This part closes the top of a drone's battery pack, which slides into a tunnel that rain can enter. Take the case's rim as z = 0: it is 60 x 139.4 mm outside with 2.6 mm corners, its wall is 1.1 mm thick, and ribs inside it stand 1.2 mm above the rim. The cell stack rises to z 9.3 and may swell by a tenth of its 36 mm over its life; two 4 mm foam pads lie on top of it. A socket 22 mm wide and 7.8 mm high comes through the middle of the front wall, centred at z 4, and is bonded there. The tunnel's roof is at z 14.5, and the top of the mouth through which the pack slides in is at z 14.4. The joint to the case must be permanent and tight. Yearly need: 20,000.

Height is the tight dimension. Above its rim the lid is 14.1 mm tall, which leaves 0.4 mm under the tunnel's roof and 0.3 mm under the top of its mouth, and its 1.1 mm top leaves 3.7 mm over the cells. That presses the 4 mm foam lightly from the start, but is too little for the stack's 3.6 mm of growth: 0.1 mm is left for the foam, which takes 0.8 mm even when crushed to a fifth. The lid will then bulge by 0.7 mm or more and jam the pack in its tunnel. Before anything is made, the two pads must go, and the stack must be held by a bond to the case's floor instead, with no lead on top of it. The 3.7 mm then takes the whole growth, with 0.1 mm to spare. That is little, so a pack with fully swollen cells has to be tried in the tunnel, and the bond has to be tested in hard landings.

I mould it in flame-retardant PC-ABS, like a cell housing needs, and weld its rim to the case by ultrasound. A flat rim on the case's flat rim would melt unevenly, and the joint would not be tight. The lid's rim therefore has a pointed ridge, 0.4 mm high and 0.45 mm wide at its foot, along the middle of the wall and up to the socket's opening on both sides. The ridge melts first and spreads over the 1.1 mm wall. Its section of 0.1 mm² makes a film of 0.09 mm at most, which can lift the lid by as much and still leaves 0.2 mm under the top of the tunnel's mouth. The walls lean 0.6° to leave the mould, and the top edges are rounded to 1.6 mm so that the pack enters its tunnel easily. The socket's opening is a notch that runs down to the rim. The lid can therefore be lowered over a socket already fixed to the board, and the mould needs no slide. The gap round the socket, 0.1 to 0.3 mm, takes the adhesive.

The model, in build123d:

```python
"""Battery lid. Its rim, the brief's z = 0, lies at z = 54 here; the front wall with the socket's notch is at y = -71.4."""

from math import atan2, cos, radians, tan
from build123d import *

GAP = 0.1  # bond line, and play between mouldings
BATTERY_HALF, BATTERY_WALL = 30, 1.1
BATTERY_SPAN, BATTERY_Z = (-71.4, 68), (26.2, 54, 68.1)  # z of the bottom, the seam and the top
COUPLER, COUPLER_Z = (22, 7.8), 58  # blade connector: width, height
WELD_RIDGE = (0.4, 0.05, 26.5)  # height, width of the tip, lean of the sides


def slope(angle):
    return tan(radians(angle))


def both(half):
    """A symmetric outline from its right half."""
    return [*half, *((-u, v, r) for u, v, r in reversed(half))]


def oblong(u0, u1, v0, v1, r=0):
    return [(u0, v0, r), (u1, v0, r), (u1, v1, r), (u0, v1, r)]


def outline(corners, inset=0):
    """A wire through corners (u, v, radius), anticlockwise, moved inward by inset."""
    points, bends = [Vector(u, v) for u, v, _ in corners], []
    for k, (_, _, r) in enumerate(corners):
        a, b = (points[k] - points[k - 1]).normalized(), (points[(k + 1) % len(points)] - points[k]).normalized()
        turn = atan2(a.cross(b).Z, a.dot(b))
        inward = Vector(-a.Y - b.Y, a.X + b.X).normalized()
        corner, hand = points[k] + inward * (inset / cos(turn / 2)), 1 if turn > 0 else -1
        r = r and max(r - hand * inset, 0.3)
        leg = r * tan(abs(turn) / 2)
        bends.append((corner - a * leg, corner + inward * (hand * r * (1 / cos(turn / 2) - 1)), corner + b * leg, r))
    edges = []
    for (start, middle, end, r), following in zip(bends, bends[1:] + bends[:1]):
        if r:
            edges.append(Edge.make_three_point_arc(start, middle, end))
        edges.append(Edge.make_line(end, following[0]))
    return Wire(edges)


def prism(corners, start, end, plane=Plane.XY, inset=0, draft=0):
    """An outline drawn from start to end along the plane's normal; with draft it narrows on the way."""
    if not draft:
        return Solid.extrude(plane.offset(start) * Face(outline(corners, inset)), plane.z_dir * (end - start))
    return Solid.make_loft([plane.offset(start) * outline(corners, inset), plane.offset(end) * outline(corners, inset + abs(end - start) * slope(draft))], True)


def battery_half(end, inset=0):
    """The case from its seam to the bottom or the top."""
    seam = BATTERY_Z[1]
    with BuildPart() as half:
        add(prism(oblong(-BATTERY_HALF, BATTERY_HALF, *BATTERY_SPAN, 2.6), seam, end + (inset if end < seam else -inset), inset=inset, draft=0.6))
        fillet(half.edges().group_by(Axis.Z)[0 if end < seam else -1], 1.6 - inset)
    return half.part


def weld_ridge():
    """Runs round under the middle of the wall, as moulded; ultrasound melts it into the joint."""
    (high, tip, lean), seam = WELD_RIDGE, BATTERY_Z[1]
    rim = oblong(-BATTERY_HALF, BATTERY_HALF, *BATTERY_SPAN, 2.6)
    outer, inner = (prism(rim, seam - high, seam + GAP, inset=BATTERY_WALL / 2 + side * tip / 2, draft=side * lean) for side in (-1, 1))
    return outer - inner


with BuildPart() as lid:
    add(battery_half(BATTERY_Z[2]))
    add(battery_half(BATTERY_Z[2], BATTERY_WALL), mode=Mode.SUBTRACT)
    add(weld_ridge())  # before the notch, which cuts it off at the socket
    add(prism(both([(COUPLER[0] / 2 + 0.3, BATTERY_Z[1] - 1, 0), (COUPLER[0] / 2 + GAP, COUPLER_Z + COUPLER[1] / 2 + GAP, 1)]), 68, 76, Plane.XZ), mode=Mode.SUBTRACT)

result = lid.part
```
